Design the drop-down front cover, 3,000 a year, for an outdoor vehicle charger 678 mm wide; it hinges at its lower edge and carries the control panel. Heights run from that edge, depths from the cover's face: the side covers start 21 mm back, the gasket lies 3.5 to 7.1 mm back on a 2 mm steel frame, welded inside the face, that also carries the hinges, and on top, 196 mm each side of the middle and 15 mm back, M4 security screws enter bushes that end 428 mm high, while latch levers at 430.5 mm each drop two 4 mm claws, 10 mm either side of the screw, which pull rearward at 15 mm back. The panel's line is 121 mm left of the middle, with a 76 x 42 mm display at 180 high, a 60 x 40 mm card reader at 80, two 19 mm buttons 40 apart at 142, and a board on six M3 standoffs, 92 apart at 52, 120 and 208. A 2 mm polycarbonate fascia, 118 x 390 mm, is glued to the face and keeps rain out of the display's and the reader's openings.

The cover shuts the cabinet, takes the latches' pull and lets the driver see and reach the panel. It is 680 x 430 mm, laser-cut from 1.5 mm DC01 and bent; the face alone weighs 0.68 × 0.43 × 1.5 × 7.85 = 3.4 kg.

Flanges 20 mm deep stiffen the top and both sides. They stop 1 mm short of the side covers and reach 13 mm past the gasket, so splashes from above and from the sides do not hit it directly. The bottom has no flange, and rain runs off.

The top flange lies between 428.5 and 430 mm, 0.5 mm above the bushes and 0.5 mm below the levers. Its four 6 x 6 mm windows give each claw 1 mm at either side and leave a 5 mm strip behind for it to pull on.

The display's opening, 68 x 36 mm, hides the module's edges. The reader's is 70 x 50 mm, 5 mm clear all round, because steel in front would screen its field. Buttons get 19.3 mm holes and the pressed-in standoffs 4.2 mm.

The model, in build123d:

```python
"""Front cover. Flanged at the top and the sides, open below so that rain runs off. y = 0 is its face."""

import math
from build123d import *

WIDTH, HEIGHT, DEPTH = 680, 430, 230
SIDES = (-1, 1)
SKIN = 1.5
SEAM = 0.25  # gap at folded corners
CLEAR = {3: 3.4, 4: 4.5, 5: 5.5, 6: 6.6, 8: 9}
STANDOFF_HOLE = {3: 4.2, 5: 7.1}
DOOR_DEPTH, DOOR_BEND = 20, 2.5
FASCIA_X = -121
BUTTONS = [(FASCIA_X + side * 20, 142) for side in SIDES]
BUTTON_D, DISPLAY_Z, READER_Z = 19, 180, 80
DISPLAY_BOARD_Z = 130
DISPLAY_BOARD_HOLES = [(x, y) for x in (-46, 46) for y in (-78, -10, 78)]
LATCH_X = 196
LATCH_Y = -180
LATCH_SCREW = -35
LATCH_CLAW = -35
LATCH_DRAW = 3


def block(x0, x1, y0, y1, z0, z1, mode=Mode.ADD):
    with Locations(((x0 + x1) / 2, (y0 + y1) / 2, (z0 + z1) / 2)):
        Box(abs(x1 - x0), abs(y1 - y0), abs(z1 - z0), mode=mode)


def pegs(d, start, end, places=((0, 0),), plane=Plane.XY, mode=Mode.ADD):
    """Cylinders square to a plane, from one height over it to another."""
    with Locations(*[plane.location * Pos(x, y, (start + end) / 2) for x, y in places]):
        Cylinder(d / 2, abs(end - start), mode=mode)


def holes(d, start, end, places=((0, 0),), plane=Plane.XY):
    pegs(d, start, end, places, plane, Mode.SUBTRACT)


def figure(points, plane=Plane.XY):
    """A closed outline; a third number rounds its corner."""
    with BuildSketch(plane) as outline:
        corners = [p[:2] for p in points]
        area = sum(a[0] * b[1] - b[0] * a[1] for a, b in zip(corners, corners[1:] + corners[:1]))
        Polygon(*(corners if area > 0 else corners[::-1]), align=None)
        for radius in sorted({p[2] for p in points if len(p) == 3}):
            fillet([min(outline.vertices(), key=lambda v: math.dist((v.X, v.Y), p[:2])) for p in points if p[2:] == (radius,)], radius)
    return outline.sketch


def folded(plane, points, t, start, end, radius=None):
    """Bent sheet: one face runs through the points, the metal lies to their left, and it reaches from start to end over the plane."""
    radius = radius or t
    path = [Vector(*p) for p in points]
    ways = [(b - a).normalized() for a, b in zip(path, path[1:])]
    lefts = [Vector(-w.Y, w.X) for w in ways]
    near, far = [points[0]], [tuple(path[0] + lefts[0] * t)[:2]]
    for p, a, b in zip(path[1:], lefts, lefts[1:]):
        q, turns_left = p + (a + b) * (t / (1 + a.dot(b))), a.cross(b).Z > 0
        near.append((p.X, p.Y, radius + t * turns_left))
        far.append((q.X, q.Y, radius + t * (not turns_left)))
    outline = [*near, points[-1], tuple(path[-1] + lefts[-1] * t)[:2], *far[::-1]]
    extrude(figure(outline, plane.offset(start)), end - start, dir=plane.z_dir)


def about(centre, places):
    return [(centre[0] + x, centre[1] + y) for x, y in places]


bend, half = DOOR_BEND + SKIN, WIDTH / 2
with BuildPart() as cover:
    folded(Plane.XY, [(-half, DOOR_DEPTH), (-half, 0), (half, 0), (half, DOOR_DEPTH)], SKIN, 0, HEIGHT - bend, DOOR_BEND)
    folded(Plane.YZ, [(DOOR_DEPTH, HEIGHT), (0, HEIGHT), (0, HEIGHT - DOOR_DEPTH)], SKIN, bend - half, half - bend, DOOR_BEND)
    block(SKIN + SEAM - half, half - SKIN - SEAM, bend, DOOR_DEPTH, HEIGHT - SKIN, HEIGHT)
    claw = DEPTH + LATCH_Y + LATCH_CLAW
    for side in SIDES:
        block(side * half, side * (half - SKIN), bend, DOOR_DEPTH, HEIGHT - bend, HEIGHT)
        for x in (side * LATCH_X - 10, side * LATCH_X + 10):
            block(x - 3, x + 3, claw - LATCH_DRAW - 3, claw, HEIGHT - SKIN, HEIGHT, Mode.SUBTRACT)
        holes(CLEAR[4], HEIGHT - SKIN, HEIGHT, [(side * LATCH_X, DEPTH + LATCH_Y + LATCH_SCREW)])
    holes(BUTTON_D + 0.3, -SKIN, 0, BUTTONS, Plane.XZ)
    holes(STANDOFF_HOLE[3], -SKIN, 0, about((FASCIA_X, DISPLAY_BOARD_Z), DISPLAY_BOARD_HOLES), Plane.XZ)
    with BuildSketch(Plane.XZ):  # windows for the display and the card reader
        with Locations((FASCIA_X, DISPLAY_Z)):
            RectangleRounded(68, 36, 2)
        with Locations((FASCIA_X, READER_Z)):
            RectangleRounded(70, 50, 4)
    extrude(amount=-SKIN, mode=Mode.SUBTRACT)

result = cover.part
```
